A lift rotor's blade has a forged spar as its leading part. The lower surface behind the spar needs a skin, glued to the spar and to a foam core, and meeting an upper skin at the trailing edge. Measured outward from the blade's fold pivot, which is 100 mm from the rotor's axis, the skin runs from 115 to 1,050 mm. At 115, 370 and 1,050 mm the chord is 90, 179 and 60 mm, the pitch 2°, 17° and 8.5°, and the spar's lower rear edge 62.5, 41.5 and 22.5 mm behind the leading edge. The spar can be recessed to suit the skin. Seen from above, the rotor turns anticlockwise at up to 1,980 rpm, in rain. Six for each aircraft make 1,200 a year.

The foam core supports the skin everywhere, so it can be thin: 0.6 mm 5052-H32. Thin sheet matters because the skin has to hold itself on. It weighs about 0.17 kg with its centre some 0.66 m from the axis, so at 1,980 rpm it pulls outward with about 4.8 kN.

I lap it 8.5 mm onto the spar along its whole 935 mm. From the skin's own pull that lap sees 4,800 / 7,950 = 0.6 MPa. The foam core is too soft to relieve it, and pulls too: its 85 g, centred some 0.6 m from the axis, make 2.2 kN. With half of that on each skin, the lap sees up to 5,900 / 7,950 = 0.74 MPa, still little for a structural film adhesive, which holds some 20 MPa in shear. In a recess it lies flush with the spar.

The surface twists and curves in both directions, so rolling cannot make it. A laser-cut blank is pressed and then trimmed, and 1,200 a year justify the tool. The width grows from 36 mm at the inner end to 146 mm at 370 mm, then narrows to 46 mm at the tip.

The part in build123d (millimetres):

```python
"""Anticlockwise lower skin."""

import math
from collections import namedtuple
from functools import cache
from build123d import *

ROTOR_R = 1150
PIVOT_R = 100
CONE, CONE_FROM = 3, 100  # the blade rises outward, so that its own pull takes most of the bending out of it
BLADE = [(56, 23, 0, 27, 46), (90, 22, 2, 33, 64), (150, 19, 13, 40, 56), (178, 18, 17.5, 44, 48), (179, 17, 17, 45, 43), (172, 16, 16, 44, 40), (163, 15, 15, 42, 37),
         (152, 13.5, 13.5, 39, 35), (140, 12, 12.5, 36, 33), (127, 11, 11.5, 33, 31), (113, 9.5, 10.5, 29, 29), (96, 8, 9.5, 24, 27), (60, 5.5, 8.5, 12, 24)]
BLADE_ROOT, BLADE_TIP, BLADE_SKIN, SKIN_FROM, SKIN_LAP, FILM = 30, ROTOR_R - PIVOT_R, 0.6, 115, 10, 0.1  # the skins lie in rebates, on film adhesive


def sin(a):
    return math.sin(math.radians(a))


def cos(a):
    return math.cos(math.radians(a))


def tan(a):
    return math.tan(math.radians(a))


CAMBER = 0.03
TRAILING = 2 * BLADE_SKIN + FILM
NACA_4 = ((0.2969, 0.5), (-0.126, 1), (-0.3516, 2), (0.2843, 3), (-0.1036, 4))  # factors and powers of its thickness
Station = namedtuple("Station", "x chord thick pitch lead spar")
BLADE_STATIONS = [Station(BLADE_ROOT + (BLADE_TIP - BLADE_ROOT) * k / (len(BLADE) - 1), *row) for k, row in enumerate(BLADE)]


def on_blade(station, back, side, under=0.0):
    """A point so far behind the leading edge, and so far under the upper (1) or lower (-1) face."""
    x, chord, thick, pitch, lead, spar = station
    u = back / chord
    half = 5 * thick * sum(factor * u ** power for factor, power in NACA_4) + u * TRAILING / 2
    a, b = lead - back, 4 * CAMBER * chord * u * (1 - u) * (pitch > 5) + side * half
    return Vector(x, a * cos(pitch) - b * sin(pitch), max(x - CONE_FROM, 0) * tan(CONE) + a * sin(pitch) + b * cos(pitch) - side * under / cos(pitch))


def along_chord(station, start, end, side, under=0.0):
    shares = [(k / 4) ** (1 if start else 2) for k in range(5)]
    return Edge.make_spline([on_blade(station, start + (end - start) * f, side, under) for f in shares], parameters=list(range(len(shares))))


def closed(first, second):
    """Two curves that run the same way, joined by lines where their ends lie apart."""
    return Wire([first, second] + [Edge.make_line(first @ t, second @ t) for t in (0, 1) if (first @ t - second @ t).length > 0.01])


def blade_loft(section):
    """Along x, with the leading edge on +y."""
    return Solid.make_loft([section(station) for station in BLADE_STATIONS])


def behind_spar(section):
    with BuildPart() as part:
        add(blade_loft(section))
        split(bisect_by=Plane.YZ.offset(SKIN_FROM))
    return part.part


def blade_skin(side):
    return behind_spar(lambda at: closed(*(along_chord(at, at.spar - SKIN_LAP, at.chord, side, under) for under in (0, BLADE_SKIN))))


@cache
def make_anticlockwise_lower_skin():
    return blade_skin(-1)


result = make_anticlockwise_lower_skin()
```
